This is the front wall of a small walking robot's torso, and it also carries the battery. Datum: the floor midway between the feet, x left, y back, z up, in mm.

- Five servo housings stand behind it, end walls at y = −18. Their captive M2 nuts are at x, z = (±4.5, 268), (±33, 277.5 and 286.5) and (±27, 221 and 230). A rear wall 57 mm behind takes their other ends.
- The shoulder housings' tops are at z = 292.5. The neck servo's 13 mm collar rises between them at x = y = 0, and its lead leaves upward behind it.
- Battery: 53 wide, 73 high, 13 deep, 82 g, its top and bottom edges rounded to 4 mm at front and back. Centre x = 5, base z = 214, y = −37 to −24. Behind it, 2 mm of rubber and 4 mm of foam, which the cover squeezes to 2.8 mm, lie on your plate. It must stay put when its cover is off.
- The cover is screwed down from above at x = ±22, y = −12.5.
- Shoulder servo lugs start at x = ±39. Two pelvis flanges in your plane, at x = ±12 to ±33, reach z = 215.

At worst a leg twists a hip housing with 2.1 N m about y. 200 a year, no special tooling.

The rear wall takes half of the leg's 2.1 N m. The rest puts 1,050 / 9 = 117 N on each of two screws, or 117 / (2 × 1.2) = 49 MPa on the edge of its hole, so 1.2 mm aluminium 5052-H32 is enough. Laser cutting and bending need no special tool.

The plate is 74 mm wide at the shoulders, 2 mm clear of the lugs on each side, and 66 mm wide below. It ends at z = 215.5, just above the pelvis flanges.

Its top folds back into a deck that lies on the shoulder housings. The deck has a 15 mm hole for the neck collar and a 44 × 24 mm opening for the lead. An M2 thread would have three turns in this sheet, so the cover's screws get captive nuts in 3.6 mm holes.

For the battery, an 18 mm wide ledge folds forward at z = 214, 3 mm clear of each pelvis flange, and reaches y = −35, under all but the front 2 mm of the pack's depth. Two cheeks, 18 mm high, belong to the same sheet and are bent forward, 0.3 mm clear of each side. The pack therefore stands between stops without its cover, but in front these leave only its own weight to hold it. That is not enough to keep it in place: the freed foam pushes it up to 1.2 mm forward, its base is flat for only 13 − 2 × 4 = 5 mm between the rounded edges, and it rolls over the front one and out at a lean of atan(2.5 / (36.5 − 4)) = 4.4°. So the frame comes with a hook-and-loop strap, 10 × 180 mm and 1 mm thick, which goes round plate, cheeks and pack at z = 249 and closes at the side. Behind the plate it passes between the hip and neck housings. The way round is about 164 mm, which leaves 16 mm to close on. The pack's centre, at z = 214 + 36.5 = 250.5, lies within the strap's width, so the pack can't tip over it. Under the cover the strap sets the pack 1 mm further back, and the foam is squeezed to 1.8 mm instead of 2.8 mm.

The model, in CadQuery:

```python
"""Front frame. The front of the torso, folded back into the deck that lies on the shoulder holders, and forward into a ledge and two cheeks for the battery."""

import cadquery as cq

THIN = 1.2
M2_CLEAR = 2.2
NUT_HOLE = 3.6
MID = 10.5  # from the shaft to the middle of the case
BOSS_D = 13
HORN_FACE = 14
HOLDER_L = 57
HOLDER_W = 21
NEAR, FAR = MID - HOLDER_L / 2, MID + HOLDER_L / 2  # outer faces of the end walls
PATTERN_D, PATTERN_PITCH, PATTERN_Z = 7, 9, -10.5  # one large and four small holes, in floor and end walls
PATTERN = [(x * PATTERN_PITCH / 2, y * PATTERN_PITCH / 2) for x, y in ((1, 1), (-1, 1), (-1, -1), (1, -1))]
LEG_X, ANKLE_Z, SHIN_L, THIGH_L, HIP_DROP = 22.5, 28, 75, 69, 29
HIP_Z = ANKLE_Z + SHIN_L + THIGH_L
YAW_Z = HIP_Z + HIP_DROP + HORN_FACE
SHOULDER_X = 39
SHOULDER_Z = 282
NECK_Z = 283
FRAME_HALF, FRAME_TOP_HALF, FRAME_STEP_Z, DECK_HALF, DECK_NECK = 33, 37, 272, 26, 15
DECK_Z = SHOULDER_Z + HOLDER_W / 2  # underside
FRAME_PATTERNS = [(0, NECK_Z + PATTERN_Z), *((s * x, z) for s in (1, -1) for x, z in ((SHOULDER_X + PATTERN_Z, SHOULDER_Z), (LEG_X, YAW_Z - PATTERN_Z)))]
PACK_W = 53
PACK_T = 13
PACK_X = 5
PAD_T = 4
PAD_SQUEEZE = 1.2
BUFFER_T = 2
BUFFER_Z = FRAME_PATTERNS[2][1]
PACK_BACK = NEAR - THIN - BUFFER_T - PAD_T + PAD_SQUEEZE
PACK_Z, LEDGE_HALF = 214, 9  # the ledge that it stands on
SPARE_HOLES = [(-27, 263), (27, 263)]
CHEEK_Z, CHEEK_H, PACK_PLAY = 249, 18, 0.3  # a stop on each side of it; a bought strap goes round plate, cheeks and battery at CHEEK_Z
CHEST_SCREWS = [(-22, -12.5), (22, -12.5)]


def across(y):
    """The upright plane at y, with x and z as its axes; it is extruded toward -y."""
    return cq.Workplane("XZ", origin=(0, y, 0))


def strip(corners, t):
    """Section of a folded strip. The corners lie on one face, and the other face is t to their left."""
    points = [cq.Vector(*p) for p in corners]
    ways = [(b - a).normalized() for a, b in zip(points, points[1:])]
    lefts = [cq.Vector(-w.y, w.x, 0) for w in ways]
    others = [p + (a + b) * (t / (1 + a.dot(b))) for p, a, b in zip(points, lefts[:1] + lefts, lefts + lefts[-1:])]
    section = cq.Sketch().polygon([*points, *others[::-1], points[0]])
    for point, other, a, b in zip(points[1:], others[1:], ways, ways[1:]):
        for corner, radius in zip((point, other), (2 * t, t) if a.cross(b).z > 0 else (t, 2 * t)):
            nearest = cq.selectors.NearestToPointSelector(corner.toTuple())
            section = section.reset().vertices(nearest).fillet(radius)
    return section.reset()


def window(low, high, radius):
    """A rectangle with rounded corners, between two opposite corners."""
    (x0, y0), (x1, y1) = low, high
    return (
        cq.Sketch()
        .push([((x0 + x1) / 2, (y0 + y1) / 2)])
        .rect(x1 - x0, y1 - y0)
        .reset()
        .vertices()
        .fillet(radius)
        .reset()
    )


def frame_holes():
    """Holes of both torso frames, which match the end walls of the five holders."""
    small = [(x + dx, z + dz) for x, z in FRAME_PATTERNS for dx, dz in PATTERN]
    large_holes = across(NEAR).pushPoints(FRAME_PATTERNS).circle(PATTERN_D / 2).extrude(THIN)
    small_holes = across(NEAR).pushPoints(small).circle(M2_CLEAR / 2).extrude(THIN)
    return large_holes, small_holes


face, root, start, bend = NEAR - THIN, DECK_Z - THIN, NEAR + THIN + 0.5, 2 * THIN
section = [(start + 1, DECK_Z + THIN), (face, DECK_Z + THIN), (face, root - 1)]
half = [(FRAME_HALF, YAW_Z + 0.5), (FRAME_HALF, FRAME_STEP_Z - 4), (FRAME_TOP_HALF, FRAME_STEP_Z), (FRAME_TOP_HALF, root - 0.5)]
reach = PACK_BACK - PACK_T + 2
ledge = [(reach, PACK_Z - THIN), (NEAR, PACK_Z - THIN), (NEAR, YAW_Z + 1)]
right, left = (PACK_X + s * (PACK_W / 2 + PACK_PLAY) for s in (-1, 1))
cheeks = [[(x - bend, face), (x, face), (x, reach)] for x in (right - THIN, left)]
low, high = CHEEK_Z - CHEEK_H / 2 - THIN, CHEEK_Z + CHEEK_H / 2 + THIN

# plate
frame = (
    across(NEAR)
    .polyline(half + [(-x, z) for x, z in reversed(half)])
    .close()
    .extrude(THIN)
    .edges("|Y and (<Z or >Z)")
    .fillet(2)
)
for holes in frame_holes():
    frame = frame.cut(holes)
frame = frame.cut(across(NEAR).pushPoints(SPARE_HOLES).circle(2).extrude(THIN))
for x0, x1 in ((right - bend - 0.6, -3), (3, left - 9), (left - bend + 0.6, FRAME_TOP_HALF)):  # the right cheek is lanced from the first window
    frame = frame.cut(across(NEAR).placeSketch(window((x0, low), (x1, high), 0.5)).extrude(THIN))
frame = frame.cut(across(NEAR).placeSketch(window((-8, BUFFER_Z - 5), (8, BUFFER_Z + 9), 3)).extrude(THIN))

# deck
deck_plane = cq.Plane(origin=(0, 0, DECK_Z))
deck = (
    cq.Workplane(deck_plane)
    .placeSketch(window((-DECK_HALF, start), (DECK_HALF, FAR), 2))
    .extrude(THIN)
    .cut(cq.Workplane(deck_plane).circle(BOSS_D / 2 + 1).extrude(THIN))
    .cut(cq.Workplane(deck_plane).pushPoints(CHEST_SCREWS).circle(NUT_HOLE / 2).extrude(THIN))
    .cut(cq.Workplane(deck_plane).placeSketch(window((-22, 11), (22, 35), 4)).extrude(THIN))  # way for the neck servo's lead
)

# folds
neck = cq.Workplane("YZ", origin=(-DECK_NECK, 0, 0)).placeSketch(strip(section, THIN)).extrude(2 * DECK_NECK)
frame = frame.union(neck).union(deck)
frame = frame.union(cq.Workplane("YZ", origin=(-LEDGE_HALF, 0, 0)).placeSketch(strip(ledge, THIN)).extrude(2 * LEDGE_HALF))
for cheek in cheeks:
    frame = frame.union(cq.Workplane("XY", origin=(0, 0, CHEEK_Z - CHEEK_H / 2)).placeSketch(strip(cheek, THIN)).extrude(CHEEK_H))

result = frame
```
